A benchtop vacuum coater, built 200 times a year, needs one removable enclosure for its top and both sides, earthed through the deck it rests on. With x from the middle, y back from the enclosure's front edge and z from the bench, the deck's top is at z 252.5, and the chassis inside is 196.8 mm wide, with M3 threads in its sides at y 60 and 285, z 26.5; the instrument panel's face stands at y 13 and the rear panel's outer face at y 332. A 138 mm chamber base centred at y 223 is clamped through the top by four M4 screws at x ±45, y 203 and 243, a 50 × 32 mm valve block rises to its underside at y 187, and a 30 × 20 mm post with 3 mm corners stands on the deck at y 319.

Top and sides in one piece mean a single inverted U of 1.5 mm steel, laser-cut and folded twice, then painted. It is 200 mm wide and 335 mm deep, so it overhangs the instrument panel by 13 mm and the rear panel by 3. The sides drop 240 mm and end 14 mm above the bench.

Inside, it measures 197 mm, 0.1 mm a side over the chassis before paint; the long thin sides spring a little if the paint needs more. The folds have a 5 mm inside radius. Below z 126 the front edges slant back by 12 mm.

The valve block gets a 53 × 35 mm opening, 1.5 mm clear all round. The post shows, so its opening is only 0.4 mm clear. The chamber screws pass through 4.5 mm holes and clamp the sheet between base and deck, so the thin top doesn't bend under the chamber. The underside stays unpainted on the deck, which earths the cover.

The part in CadQuery (millimetres):

```python
"""Cover. Origin: the middle of the top's front edge. Its underside stays bare where it lies on the earthed deck."""

import cadquery as cq

CLEAR = {3: 3.4, 4: 4.5, 5: 5.2}
SHEET = 1.5
WIDTH, DEPTH, TOP_Z = 200, 335, 254
SKIRT_Z, KNEE_Z, TOE_Y, COVER_R = 14, 126, 12, 5
SIDES = (-1, 1)
COVER_SCREWS = [(y, 26.5) for y in (60, 285)]  # y, z
AXIS_Y = 223
BASE_SCREWS = [(s * 45, t * 20) for t in SIDES for s in SIDES]  # about the axis
PORT_OFFSET = -36
PORT_Y = AXIS_Y + PORT_OFFSET
PIVOT_Y = 319
POST_W = 30
POST_DEPTH = 20
POST_R = 3
POST_Y = PIVOT_Y
MANIFOLD_SIZE = (50, 32, 34)


def rounded_block(width, height, radius, y):
    """A block through the top sheet, with rounded corners, centred at y."""
    return (
        cq.Workplane("XY", origin=(0, y, 0))
        .rect(width, height)
        .extrude(-SHEET)
        .edges("|Z")
        .fillet(radius)
    )


drop = SKIRT_Z - TOP_Z
inside = (
    cq.Workplane("XY", origin=(0, 0, drop))
    .box(WIDTH - 2 * SHEET, DEPTH, -drop - SHEET, centered=(True, False, False))
    .edges("|Y and >Z")
    .fillet(COVER_R)
)
cover = (
    cq.Workplane("XY", origin=(0, 0, drop))
    .box(WIDTH, DEPTH, -drop, centered=(True, False, False))
    .edges("|Y and >Z")
    .fillet(COVER_R + SHEET)
    .cut(inside)
)

toe = (
    cq.Workplane("YZ")
    .polyline([(0, KNEE_Z - TOP_Z), (0, drop), (TOE_Y, drop)])
    .close()
    .extrude(WIDTH, both=True)
)
screws = (
    cq.Workplane("YZ")
    .pushPoints([(y, z - TOP_Z) for y, z in COVER_SCREWS])
    .circle(2)
    .extrude(WIDTH, both=True)
)
cover = cover.cut(toe).cut(screws)
cover = cover.faces("<Z").edges("|X").fillet(1)

# Openings for the manifold and the base's screws
base_screws = (
    cq.Workplane("XY", origin=(0, AXIS_Y, 0))
    .pushPoints(BASE_SCREWS)
    .circle(CLEAR[4] / 2)
    .extrude(-SHEET)
)
cover = cover.cut(rounded_block(MANIFOLD_SIZE[0] + 3, MANIFOLD_SIZE[1] + 3, 2, PORT_Y)).cut(base_screws)
cover = cover.cut(rounded_block(POST_W + 0.8, POST_DEPTH + 0.8, POST_R + 0.4, POST_Y))

result = cover
```
